Inside a machine's lifting column, a stepper motor stands upright over a lead screw. The part wanted holds the motor on the top edge of the column's slide plate.

Datum: the screw's axis, at the height of that edge.
- Slide plate: 7.9 mm thick, its middle 17.5 mm in front of the axis. The edge runs from 31 mm left to 83 mm right, between 3 mm chamfers.
- Motor: 56.4 mm square, 0.7 kg, shaft down. Pilot 38.1 mm; four M4 screws on a 47.14 mm square; shaft 21 mm long below the mounting face.
- Coupling: its upper hub lies between 0.5 and 12 mm below the edge.
- The cover's inside is 35.5 mm to the left, 87.5 mm to the right and 29.5 mm behind.
- Motor torque is 1.2 N m, and the machine shakes.

Quantity: 100 a year.

A flat plate is enough, since the slide plate's edge can carry it directly. I cut it from 9.53 mm aluminium. That thickness lets the 21 mm shaft reach 11.5 mm below the edge and fill 11 mm of the coupling's hub. It also gives the motor's M4 screws a full thread.

The pilot bore is 38.2 mm, so the motor centres within 0.05 mm of the bore. Bore and motor threads belong to one set-up.

The motor covers the edge up to 28 mm on either side, so the fixing screws go to its right, at 38 and 56 mm, where a key reaches them. Two 4.5 mm holes lie over the plate's middle. The torque loads each screw with only 1.2 N m / 18 mm = 67 N.

These holes don't locate the shelf. M4 screws have 0.25 mm of play in them each way, and the holes are only 18 mm apart, so the bore can lie 0.25 + 38 x 0.5 / 18 = 1.3 mm in front of the axis or behind it. That is too much for a small coupling. The two screws are therefore tightened last, with the motor on, once a straightedge lies flat along both of the coupling's hubs from behind and from the side.

The shelf runs from 30 mm left to 64 mm right and 28.5 mm back, which leaves 1 mm to the cover behind. The unused rear right corner is cut off at a slant.

CAD program (CadQuery, mm):

```python
"""Motor shelf. The origin is on the lift screw's axis."""

import cadquery as cq

PLATE_8 = 7.94
PLATE_10 = 9.53
CLEAR = {3: 3.4, 4: 4.5, 5: 5.5, 6: 6.6, 8: 9}
LEAD_IN = 0.5
RAIL_W = 15
LOW_BLOCK_H = 24
TALL_BLOCK_H = 28
STEPPER_HOLES = 47.14
STEPPER_PILOT = 38.1
CARRIAGE_REAR = RAIL_W - LOW_BLOCK_H
CARRIAGE_FRONT = CARRIAGE_REAR - PLATE_10
SLIDE_REAR = CARRIAGE_FRONT - TALL_BLOCK_H
SLIDE_Y = SLIDE_REAR - PLATE_8 / 2
SCREW_X = -26
SCREW_Y = -33
SHELF_SCREW_X = (12, 30)

end = SHELF_SCREW_X[1] - SCREW_X + 8
shelf = (
    cq.Workplane("XY")
    .polyline([(-30, -29), (end, -29), (end, -6), (30, 28.5), (-30, 28.5)])
    .close()
    .extrude(PLATE_10)
    .edges("|Z")
    .fillet(3)
    .faces(">Z")
    .workplane(origin=(0, 0, PLATE_10))
    .pushPoints([(0, 0)])
    .cskHole(STEPPER_PILOT + 0.1, STEPPER_PILOT + 0.1 + 2 * LEAD_IN, 90)
    .rarray(STEPPER_HOLES, STEPPER_HOLES, 2, 2)
    .hole(4)
    .pushPoints([(x - SCREW_X, SLIDE_Y - SCREW_Y) for x in SHELF_SCREW_X])
    .hole(CLEAR[4])
)

result = shelf
```
